A locked cabinet door is held by two hinges on one side and by a bolt at the top. Pulled with 100 N at its lower free corner, it must not peel away from its seal. Please stiffen it.

The door's inner pan is 5052 aluminium, 3 thick, 250 wide and 336 high, with 20 mm flanges folded forward. From the centre of its sheet, looking into the hollow:
- four round feet, 28 in diameter, stand at ±85 across and ±108 up, and carry the plastic skin;
- strike screws sit at −90 and −72 across, ±151 up;
- the skin's inner face is 22 in front of the pan's inner surface;
- the foam seal behind the sheet is squeezed by 2.

The pull acts 262 from the hinge pins and 333 below the bolt. Each robot has two doors, so 400 a year. Indoors, wiped down.

The trouble is twist. The pull makes 26 N m over a height of 333, and an open 3 mm pan would give by some 30 mm at the corner. Thickness alone would have to reach about 11 mm to cure that; a closed section does it with thin sheet. So I weld a channel into the hollow, which makes a box with the pan's sheet. About 118 × 18 at mid-wall, that box is nearly fifty times as stiff in torsion and lets the corner move by about 1 mm, but only if its ends are held square.

With open ends the brace is too weak. Hinges, bolt and pull all act on the pan's sheet, so the thin legs then lean sideways and the door resists with only about 1.2 N m per mrad: 26 / 1.2 = 22 mrad, which at 262 is about 6 mm, and the seal is squeezed by only 2. So the flat of the channel's web, 110 wide, runs on by 4.5 beyond the legs at each end, to 329. That leaves 0.5 to the pan's upper and lower flanges, to which it is welded, and they hold the box square. Its torsion constant is about 125 000 mm⁴, so it twists by 26 200 × 333 / (26 000 × 125 000) = 2.7 mrad. At 262 that is 0.7 mm, and the seal stays shut.

The channel is 1.5 mm 5052, the pan's own alloy, so it welds and anodises with it. It is laser cut and folded twice. At 120 wide it passes between the skin's feet with 11 to spare on each side. At 320 long its legs nearly fill the pan's height but clear the folds of its flanges, and the gaps of 5 at their ends let the anodising bath run out. Legs 17 deep bring its face level with the pan's flanges and leave 5 to the skin.

The model, in CadQuery:

```python
"""Door brace. Welded into a door's pan, it closes a box that keeps the free corner from being peeled open.

It is drawn face down: its outer face lies on z = 0, its legs point to +z, toward the pan's sheet, and its length runs along y."""

import cadquery as cq

PAN_DOOR_D = 20
DOOR_SHEET = 3
BRACE_W, BRACE_L, BRACE_T = 120, 320, 1.5
BRACE_WEB = (110, 329)  # the web's flat runs on beyond the legs, to be welded to the pan's upper and lower flanges


def u_section(plane, width, depth, thickness, radius):
    """A folded channel: the web's outer face lies on y = 0, the legs point to +y."""
    outer = width / 2
    inner = outer - thickness
    bend = radius + thickness
    return (
        cq.Workplane(plane)
        .moveTo(-outer, depth)
        .lineTo(-outer, bend)
        .tangentArcPoint((bend, -bend))
        .lineTo(outer - bend, 0)
        .tangentArcPoint((bend, bend))
        .lineTo(outer, depth)
        .lineTo(inner, depth)
        .lineTo(inner, bend)
        .tangentArcPoint((-radius, -radius))
        .lineTo(-outer + bend, thickness)
        .tangentArcPoint((-radius, radius))
        .lineTo(-inner, depth)
        .close()
    )


brace = u_section("XZ", BRACE_W, PAN_DOOR_D - DOOR_SHEET, BRACE_T, BRACE_T).extrude(BRACE_L / 2, both=True)
web = cq.Workplane("XY").box(*BRACE_WEB, BRACE_T, centered=(True, True, False))

result = brace.union(web)
```
